Along each long side of a massage table's cabinet, a narrow band stays open between the side panel and the slot in which a moving arm support travels. Design the piece that closes this band. It must come off quickly, because grease nipples sit behind it.

Measure heights from the floor and lengths from the table's middle. The side panel ends at 500 mm. The arm support's flat underside sweeps past at 522 mm. Outside the cabinet a stiffening box, 80 mm wide, hangs under it down to 492 mm and passes 8 mm in front of the cabinet's outer surface. The cabinet's end skins begin at ±640 mm. Three frame lugs, 25 mm wide with their tops at 516 mm, carry M4 threads at 509 mm height, at −510, 0 and 510 mm. Their faces lie 1.2 mm behind the cabinet's outer surface. Behind that surface, at least 13 mm are free between the lugs.

Hands and cleaning cloths run along it, and oil drips on it. We need 200 a year.

A flat strip only 18 mm high would be floppy between screws 510 mm apart, and would turn a raw edge to the slot. I fold its top inward instead. The flange reaches 12 mm behind the outer face, stiffens the strip and gives the slot a rounded lip.

The sheet is 1.2 mm DC01, which brings the face flush with the cabinet when it lies on the lugs. It is laser cut, bent once and painted.

The face runs from 502 to 520 mm: 2 mm above the panel and 2 mm below the passing arm support. The flange's underside clears the lugs by 2.8 mm. At 1276 mm long, the strip leaves 2 mm to each end skin. Three 4.5 mm holes take M4 button screws from outside, so the nipples are bared without touching the panel. The screw heads stand 2.2 mm proud and clear the box under the arm support by 5.8 mm. The strip does not pull straight off, because its flange reaches 12 mm back and the box leaves only 8 mm in front. Move the arm support off the screws, take them out, swing the strip's end farther from the arm support out by 13 mm, and draw the strip off lengthwise past that end of the table. The cut edges are broken by 0.3 mm for the hands that wipe it.

CAD program (FreeCAD, mm):

```python
"""Top strip."""

import math
import FreeCAD as App
import Part
from FreeCAD import Vector

FAR = Vector(0, 1, 0)
CLEARANCE = {2: 2.4, 3: 3.4, 4: 4.5, 5: 5.5, 6: 6.6, 8: 9}
CAB_TOP = 520
SKIN = 1.2
SEAM_X = 640
SEAM_GAP = 2
EDGE_BREAK = 0.3  # on cut edges that a hand can meet
PANEL_TOP = 500
PANEL_X = SEAM_X - SEAM_GAP
STRIP_X, STRIP_SCREW, STRIP_LIP = (-510, 0, 510), 509, 12
SLOT_LOW = CAB_TOP


def cleared(points, along, m, depth):
    """Clearance holes: plain."""
    return [Part.makeCylinder(CLEARANCE[m] / 2, depth + 1, Vector(p) - along * 0.5, along) for p in points]


def folded(x, low, top, lip, t, r):
    """Section of a bent sheet: r is the inside radius."""
    outer = r + t
    bend_y, bend_z = outer, top - outer
    c = math.sqrt(0.5)

    def line(a, b):
        return Part.LineSegment(Vector(x, *a), Vector(x, *b)).toShape()

    def bend(radius):
        return Part.Arc(
            Vector(x, bend_y - radius, bend_z),
            Vector(x, bend_y - radius * c, bend_z + radius * c),
            Vector(x, bend_y, bend_z + radius),
        ).toShape()

    edges = [
        line((0, low), (0, bend_z)),
        bend(outer),
        line((bend_y, top), (lip, top)),
        line((lip, top), (lip, top - t)),
        line((lip, top - t), (bend_y, top - t)),
        bend(r),
        line((t, bend_z), (t, low)),
        line((t, low), (0, low)),
    ]
    return Part.Face(Part.Wire(edges))


def raw_top_strip():
    section = folded(-PANEL_X, PANEL_TOP + SEAM_GAP, SLOT_LOW, STRIP_LIP, SKIN, SKIN)
    strip = section.extrude(Vector(2 * PANEL_X, 0, 0))
    return strip.cut(cleared([(x, 0, STRIP_SCREW) for x in STRIP_X], FAR, 4, SKIN))


sheet = raw_top_strip()
t = SKIN


def on_rim(edge):
    """Whether the edge lies on an end, the foot or the lip of the strip."""
    p = edge.CenterOfMass
    return (
        abs(abs(p.x) - PANEL_X) < 0.01
        or abs(p.z - PANEL_TOP - SEAM_GAP) < 0.01
        or abs(p.y - STRIP_LIP) < 0.01
    )


result = sheet.makeChamfer(EDGE_BREAK, [e for e in sheet.Edges if on_rim(e) and abs(e.Length - t) > 0.01])
Part.show(result)
```
